A tool holder's cross spindle runs in two opposed taper roller bearings. At each end a bolted cover holds the bearing's cup in the housing, and this part sits between the two.

- Housing bore: 68 mm.
- Cup's back face: flat from 59 to 67 mm across, with a 0.5 mm chamfer outside that. The cage inside reaches 56 mm.
- Cover's pressing face: flat from 59 to 67.4 mm across, with a 0.3 mm chamfer outside that.
- Gap between cup and cover with no play at all: 2 mm at each end.
- The spindle needs 0.05 mm of end play in total. It must also be possible to shift it along its axis to set the gears' backlash.
- Thrust: 3 kN from the cutter, either way, plus up to 2.5 kN from the gears.
- It stands still, in grease. 400 pieces a year.

Both settings can come from the thickness of two loose rings: their sum gives the end play, and their difference shifts the spindle and changes the backlash. With every part at its nominal size each ends up 1.975 mm thick, so the pair leaves 0.05 mm. Each is ground to the measured value at assembly.

A ring made 1.975 mm thick couldn't do this: grinding only thins it, and any shift of the spindle needs one ring thicker than that. The width of each bearing alone may vary by 0.2 mm. The rings therefore come to assembly 2.5 mm thick, which leaves 0.525 mm over the nominal size to grind. The model below shows them like this, before grinding.

The ring is turned from bearing tube and hardened, so its faces stay flat and parallel. The outside, 67.9 mm, drops into the 68 mm bore without a press fit and comes out again for regrinding. The 62 mm bore stays clear of the cage and leaves 2.5 mm of width on the cup's flat face. That is about 510 mm², so 5.5 kN presses with only 11 MPa.

The part in FreeCAD (millimetres):

```python
"""Spindle spacer."""

import FreeCAD as App
import Part
from FreeCAD import Vector

SPINDLE_BEARING = (45, 68, 15, 12, 5.2, 27, 12)  # 32909, C 34 kN; n x dm is 340,000, for a high-speed grease
SPACER_T, SPACER_PLAY = 2, 0.1  # rings behind the cups, ground to set mesh and end play
END_PLAY = 0.05  # of the spindle, cold and with empty seats; tight collets and warmth take it up
SPACER_BORE = 62
GRIND_STOCK = 0.525  # the ring comes to assembly 2.5 thick and is ground there


def make_ring(bore, outside, length):
    """A plain ring that stands on z = 0."""
    ring = Part.makeCylinder(outside / 2, length)
    hole = Part.makeCylinder(bore / 2, length + 2, Vector(0, 0, -1))
    return ring.cut(hole)


SPINDLE_SPACER = (SPACER_BORE, SPINDLE_BEARING[1] - SPACER_PLAY, SPACER_T - END_PLAY / 2 + GRIND_STOCK)

result = make_ring(*SPINDLE_SPACER)
Part.show(result)
```
